Between the elbow joint of a robot arm and its forearm, the line of the arm must turn through 90°. Taking the crossing of the two axes as datum, each seam lies 67 mm away along its axis. Both neighbours are 118 mm across and end in the same flange: 16 radial teeth with flanks at 30° to the face, round a recess 85 mm across. One tooth, on the inside of the turn, is a wider key. A clamp 10 mm wide, centred on each seam, grips 30° cones that start at 96 mm diameter, and a rubber band over it butts against this part 6 mm behind the seam. Two twisted pairs of wire run through. When the elbow's brake slips, the part carries 225 N m. It works in factory air, and 1,500 are needed a year.

The shape is a hollow quarter turn with a flange at each end. Gravity die casting in A356 round a sand core makes it in one piece; a mitred tube would put a weld across a sharp corner, where stress peaks.

The outside keeps the neighbours' 118 mm. With only 61 mm from each shoulder to the corner, the pipe's centreline bends at 61 mm and the inside of the bend at just 2 mm. The wall is 4.5 mm.

Each flange has a 90 mm neck with a 79 mm bore, through which the core also comes out. At 225 N m it sees 225,000 × 45 / 1.31 million = 8 MPa in bending. Behind each neck 5.5 mm of metal leads the load out to the shell, and this step is stressed most: the neck's 40 N/mm, 14.5 mm inside the middle of the shell's wall, bend it with up to 6 × 40 × 14.5 / 5.5² = 115 MPa. Heat treated to T6 before machining, A356 yields at about 180 MPa. So stiffness and casting set the 4.5 mm wall, but strength sets the step.

Both ends are cast with 1.5 mm of stock, 1 mm on the shoulders, then turned, and their 16 pockets milled. The key's pocket is 0.6 mm wider on each side than the key, so it only sets the angle.

CAD program (build123d, mm):

```python
"""Elbow bend."""

import math
from functools import cache
from build123d import *

UPPER_ARM_OFFSET = 176  # sideways from the base axis
FOREARM_OFFSET = 39
WRIST_DROP = 119.85
LEAD_IN = 0.5
STOCK = 1.5  # on the machined faces of castings; a neck's shoulder has 1
FLANK = math.tan(math.radians(30))  # coupling teeth and clamp vee
POCKET_FACE = 0.5
SPIGOT_TOP = 2
TIP_GAP, KEY_EXTRA = 0.5, 0.5  # under each tooth; the key tooth's pocket is this much deeper
KEY_PLAY = 0.6  # a side: the key tooth only sets the angle; its flanks stay 0.3 clear, and the equal teeth bear
BEARING_WIDTH = 7
SEAL_WIDTH = 4
SEAL_LIP = 1.5  # between front seal and front bearing
GEAR_PILOT = 2.5
CARRIER_SPIGOT = 3
CARRIER_HUB = 7.2
STAR = 2
FRICTION_WASHER = 1.2
PIN_BODY = 9.7
PIN_COLLAR = 0.8
PIN_NECK_D = 2.5
PIN_STROKE = 2.8
PIN_CLEAR = 0.7
PIN_OVERTRAVEL = 0.6  # free under the released pin, so that the plunger always reaches its pole; board and posts stray by 0.26
CODE_RING, READER, READ_GAP = 1, (5, 8, 1), 0.5
BOARD = 1.6
BOARD_POST = 20
PLATE_POST = 8
BLOCK_CLEAR = 1.2


class Size:
    """One joint size. A module's z runs from the output to the cap, its side port points along x, and both axes cross at the origin."""

    def __init__(s, k):
        def pick(*large_medium_small):
            return large_medium_small[k]

        s.name = pick("Large", "Medium", "Small")
        # skin
        s.r = pick(74, 59, 45)
        s.out = pick(86, 70, 64)  # to the output's clamp
        s.port = pick(UPPER_ARM_OFFSET - s.out, 70, WRIST_DROP - s.out)  # to the port's clamp
        s.blend = pick(34, 26, 13)  # how much the radius between barrel and port grows toward the sides
        s.rim = pick((33, 59, 77.5), (27, 49, 62.5), (13, 34.5, 48.5))  # its height opposite the port, on the axis and over the port
        s.crown = pick(84, 69, 56)
        s.cap_edge = pick(13, 11, 10)
        s.posts = pick((30, 90, 150, 210, 270, 330), (45, 135, 225, 315), (60, 180, 300))
        s.post_r = pick(62.5, 49.5, 36.2)
        s.band = pick(1.5, 1.5, 1.2)
        s.wall = pick(5, 4, 3.2)
        # coupling
        s.m = pick(5, 4, 3)  # screws of gear and clamp
        s.clamp = pick(6, 5, 3.8)  # half its width
        s.vee_r, s.vee_tip, s.neck_r = pick((61, 2.6, 57.3), (48, 2.2, 45), (36, 1.8, 33.5))
        s.pilot_r, s.mouth_r = pick((55, 51), (42.5, 39.5), (32.2, 29.5))
        s.neck_wall = pick(6.5, 7.5, 4.5)  # the least that joins a port's neck to its shell
        s.neck_root = pick(1, 1, 0.8)  # radius where a neck meets its shoulder
        s.teeth, s.pocket = pick((20, 2), (16, 1.7), (16, 1.3))
        s.clamp_screw_x, s.clamp_seat, s.clamp_screw = pick((66.9, 8, 20), (52.8, 7, 16), (39.8, 6, 12))
        s.slide = pick((1.1, 2), (1.1, 1.5), (0.9, 1.5))  # sliding ring's step: how far it lies under the clamp's outside, and its width
        s.slide_grip = pick(0.4, 0.3, 0.25)  # a side: the ring is stretched by 0.55% onto its step, and still bears on it all round at 75 C
        s.shoulder = s.clamp + pick(1, 1, 0.9)
        s.clamp_r = s.r - s.band
        s.step_r = s.clamp_r - s.slide[0]
        s.band_end = s.clamp + 0.4 + s.slide[1]
        s.vee_root = s.vee_tip + (s.vee_r - s.neck_r) * FLANK
        s.tooth_tip = POCKET_FACE - s.pocket + TIP_GAP
        # gear
        s.gear = pick(32, 25, 20)
        s.gear_r, s.gear_bolt_r, s.spline_r, s.spline_bolt_r, s.pitch_r = pick((70, 65, 55, 50, 40.5), (55, 51, 42.5, 38.5, 32), (41, 38, 33, 29, 25))
        s.gear_length, s.gear_grip, s.spline_width, s.cam_width = pick((44, 25, 16, 21), (37, 22, 13, 18), (28, 19, 9, 14))
        s.land_r, s.brim_ring_r = s.spline_r - 1, s.spline_r + 2  # the gear's seat starts here, and its O-ring lies here
        s.gear_turn = pick(15, 0, 15)  # keeps the gear's screws clear of the posts
        s.flange, s.flange_screw, s.counterbore = pick((13, 16, 9), (11, 12, 7.5), (8.5, 8, 6))
        s.bulkhead = 2 * s.m
        # motor, shaft and what sits on it
        s.stator_r, s.stack, s.overhang, s.gap_r, s.rotor_r, s.stator_rim = pick((49, 23, 5.5, 36.5, 30, 2.2), (38, 18, 5, 27.5, 22, 2), (27, 16, 4, 19, 14, 1.6))
        s.journal_r, s.seat_r, s.bore_r = pick((20, 17.5, 14.5), (15, 14, 11.5), (10, 9, 7.5))
        s.cam_seat_r = s.seat_r + pick(0.03, 0.025, 0.02)  # pressed into the wave generator
        s.tube_seal = pick((17.5, 4), (14, 4), (10, 3))  # outside radius and width
        s.bearing_r, s.boss_r = s.journal_r + 6, s.journal_r + 9
        s.seal_r = s.journal_r + pick(3.5, 3.5, 3)
        s.preload = pick((0.9, 1.6, 2.7, 4, 300), (0.8, 1.6, 3, 3, 180), (0.55, 1.6, 2.7, 3, 100))  # wave washer: thickness, fitted and free height, waves, newtons
        s.clip, s.groove_r, s.clip_width = pick((1.5, 16.5, 3.9), (1.5, 13.3, 3.2), (1.2, 8.5, 2.4))  # DIN 471
        s.disc = pick((0.6, 0.9, 1.7, 335), (0.5, 0.8, 1.5, 188), (0.35, 0.6, 1.05, 125))  # the brake's disc spring: thickness, fitted and free height, newtons
        s.washer_r, s.flat_r = pick(22.5, 20, 12.5), s.groove_r + 0.1  # two flats on the shaft drive the friction washers
        s.tube_r, s.tube_bore_r, s.tube_seat_r = pick((14, 11.5, 12.5), (11, 9, 10), (7, 5, 6))
        s.tube_bearing_r, s.tube_bearing = pick((16, 6705), (13.5, 6704), (9, 6701))
        s.hub_r = pick(18.4, 15, 10.2)
        s.code_r = pick(23.5, 20.5, 15.5)
        s.hub_flange_r = s.code_r - 1
        s.key_angle = pick(240, 255, 215)  # where a key reaches the set screw between the posts
        s.reader_r = s.code_r - 1.5
        s.pin_r, s.brake_angle, s.spokes = pick((34, 180, 4), (28, 180, 3), (22, 130, 3))
        s.carrier_bolt_r, s.carrier_r, s.lead_angle = pick((53, 56.5, 15), (42, 45.5, 22), (30.5, 33.2, 25))
        s.star_r = s.pin_r - PIN_NECK_D / 2 - 0.45
        s.carrier_angles = pick((45, 135, 225, 310), (0, 90, 180, 265), (0, 90, 195, 265))  # clear of the posts, and out of step, so that the carrier fits one way only
        s.block_angle, s.block_width, s.block_length, s.block_screw_x = pick((63, 22, 22, 35.5), (67, 21, 20, 29.5), (70, 17, 15, 21.5))  # under the bridge
        s.block_x = s.code_r + BLOCK_CLEAR
        s.window, s.sill = pick((20, 8), (16, 6), (12, 8))  # the cable window reaches so far above and below the port's axis
        s.room_r = s.r - s.wall
        s.board_r, s.board_flat, s.board_notch = s.post_r + 3.9, s.room_r - pick(17, 13, 11), pick(48, 52, 56)
        s.plate_r, s.plate_posts = pick(46, 36, 24), [a for a in s.posts if 50 < a < 310]  # clear of the sockets
        s.cap_posts = pick((35, 20, 15, 15, 20, 35), (22, 8, 8, 22), (10, 6, 10))
        # stations along the axis
        s.z_end = -s.out + s.clamp + 0.4
        s.z_spline = -s.out + s.flange
        s.z_brim = s.z_spline + s.gear_length
        s.z_floor = s.z_brim + s.bulkhead
        s.z_hub = s.z_floor - BEARING_WIDTH - SEAL_LIP - SEAL_WIDTH
        s.z_cam = s.z_spline + GEAR_PILOT + 1
        s.z_stack = s.z_floor + 1 + s.overhang
        s.z_deck = s.z_stack + s.stack + s.overhang + 0.5 + CARRIER_SPIGOT
        s.z_rear = s.z_deck - CARRIER_SPIGOT
        s.z_brake = s.z_deck + CARRIER_HUB + 0.5
        s.z_star = s.z_brake + FRICTION_WASHER
        s.z_clip = s.z_star + STAR + FRICTION_WASHER + s.disc[1]
        s.z_pin = s.z_star - PIN_CLEAR - PIN_BODY
        s.z_well = s.z_pin - PIN_OVERTRAVEL
        s.z_sleeve = s.z_pin + PIN_COLLAR + PIN_STROKE
        s.z_board = s.z_deck + BOARD_POST
        s.z_parts = s.z_board + BOARD
        s.z_motor_code = s.z_board - READER[2] - READ_GAP - CODE_RING
        s.z_hub_screw = (s.z_clip + s.clip + s.z_motor_code) / 2
        s.z_tube_bearing = s.z_motor_code + 0.5
        s.z_output_code = s.z_parts + READER[2] + READ_GAP
        s.z_plate = s.z_parts + PLATE_POST
        s.z_tie = pick(48, 33, 35.5)  # on the bar over the cable window
        # sockets on the joint board: power and bus for the shaft, power and bus for the port, motor; on the large one also the fused power for the elbow
        s.socket_x = pick(38, 31, 22.5)
        s.brake_socket, s.thermistor_socket = pick(((-50, -4), (33, 49)), ((-40, -17), (22, 42)), ((-31, 8), (8, 34.5)))
        s.socket_y = dict(zip(("J1", "J3", "J2", "J4", "J5", "J8"), pick((-22, -35, 3.5, 16.3, 32, -9.3), (-17.2, -26.3, -7.8, 1.3, 18.3), (-12.5, -22, -2.3, 7.2, 18.8))))


LARGE, MEDIUM, SMALL = SIZES = Size(0), Size(1), Size(2)
BEND_LEG = UPPER_ARM_OFFSET - FOREARM_OFFSET - MEDIUM.out
BEND_WALL = 4.5
UP = (Align.CENTER, Align.CENTER, Align.MIN)


def polar(r, angle, z=0):
    return Vector(r * math.cos(math.radians(angle)), r * math.sin(math.radians(angle)), z)


def outline(corners):
    """Corners are (r, z), (r, z, chamfer) or (r, z, -radius). Gives each point with the centre of the arc that leads to it, or None after a line."""
    points, out = [Vector(c[0], c[1]) for c in corners], []
    for k, (p, corner) in enumerate(zip(points, corners)):
        if len(corner) == 2:
            out.append((p, None))
            continue
        back, on = (points[k - 1] - p).normalized(), (points[(k + 1) % len(points)] - p).normalized()
        half, size = math.acos(back.dot(on)) / 2, corner[2]
        leg = size if size > 0 else -size / math.tan(half)
        out += [(p + back * leg, None), (p + on * leg, None if size > 0 else p - (back + on).normalized() * size / math.sin(half))]
    return out


def section(corners, plane=Plane.XZ):
    path = outline(corners)
    with BuildSketch(plane) as sketch:
        with BuildLine():
            for (a, _), (b, centre) in zip(path, path[1:] + path[:1]):
                if centre is None:
                    Line(a, b)
                else:
                    ThreePointArc(a, centre + ((a + b) / 2 - centre).normalized() * (a - centre).length, b)
        make_face()
    return sketch.sketch


def turned(corners):
    with BuildPart() as part:
        revolve(section(corners), Axis.Z)
    return part.part


def vee(s, side, z=0):
    """A flange's cone and neck, outward from the clamp's middle at z."""
    return [(s.vee_r, z + side * s.vee_tip), (s.neck_r, z + side * s.vee_root)]


def pocket_flange(s, z=0):
    """From the mouth over the spigot and the face to the foot of the shoulder."""
    spigot = s.pilot_r - 0.05
    return [(s.mouth_r, z + SPIGOT_TOP, 0.3), (spigot, z + SPIGOT_TOP, LEAD_IN), (spigot, z + POCKET_FACE), (s.vee_r, z + POCKET_FACE), *vee(s, -1, z), (s.neck_r, z - s.shoulder, -s.neck_root)]


def pocket_floor(s, k):
    return POCKET_FACE - s.pocket - KEY_EXTRA * (k == 0)


@cache
def wedges(s, key_play=KEY_PLAY):
    """Radial wedges with 30 degree flanks: the pockets of one flange and, cut short and without the key's play, the teeth of the other."""
    with BuildPart() as part:
        for k in range(s.teeth):
            way, floor, play = polar(1, 360 * k / s.teeth), pocket_floor(s, k), key_play * (k == 0)
            half, bottom = play + (SPIGOT_TOP + 0.05 - floor) / FLANK, [(-play, floor), (play, floor)] if play else [(0, floor)]
            with BuildSketch(Plane(way * (s.mouth_r - 2), Vector(0, 0, 1).cross(way), way)):
                Polygon(*bottom, (half, SPIGOT_TOP + 0.05), (-half, SPIGOT_TOP + 0.05), align=None)
            extrude(amount=s.vee_r - s.mouth_r + 3)
    return part.part


def flange_stock(s):
    """What the lathe takes off a cast neck."""
    deep = -s.shoulder - s.wall - 4
    return turned([(0, deep), (s.mouth_r, deep), *pocket_flange(s), (s.r + 9, -s.shoulder), (s.r + 9, 9), (0, 9)])


def neck_waste(s):
    """The air round a cast neck."""
    return turned([(0, SPIGOT_TOP + STOCK), (s.vee_r + STOCK, SPIGOT_TOP + STOCK), (s.vee_r + STOCK, 1 - s.shoulder), (s.r + 1, 1 - s.shoulder), (s.r + 1, 40), (0, 40)])


def port_plane(port):
    return Plane((port, 0, 0), (0, 0, -1), (1, 0, 0))


BEND_ENDS = Plane((0, 0, -BEND_LEG), (1, 0, 0), (0, 0, -1)), port_plane(BEND_LEG)
BEND_R = BEND_LEG - MEDIUM.shoulder


def quarter_turn(r):
    with BuildPart() as part:
        with BuildSketch(Plane((0, 0, -BEND_R), (-1, 0, 0), (0, 0, 1))):
            Circle(r)
        revolve(axis=Axis((BEND_R, 0, -BEND_R), (0, 1, 0)), revolution_arc=90)
    return part.part


@cache
def bend_outside():
    with BuildPart() as part:
        add(quarter_turn(MEDIUM.r))
        for end in part.faces().filter_by(GeomType.PLANE):
            extrude(end, 24)
    return part.part


@cache
def bend_waste():
    s = MEDIUM
    with BuildPart() as part:
        add(quarter_turn(s.r - BEND_WALL))
        with Locations(*[end.offset(-s.shoulder - s.wall - 1.5) for end in BEND_ENDS]):
            Cylinder(s.r + 1, 20, align=UP, mode=Mode.SUBTRACT)
        with Locations(*BEND_ENDS):
            Cylinder(s.mouth_r - STOCK, 30)
            add(neck_waste(s))
    return part.part


with BuildPart() as part:
    add(bend_outside())
    add(bend_waste(), mode=Mode.SUBTRACT)
    with Locations(*BEND_ENDS):
        add(flange_stock(MEDIUM), mode=Mode.SUBTRACT)
        add(wedges(MEDIUM), mode=Mode.SUBTRACT)

result = part.part
```
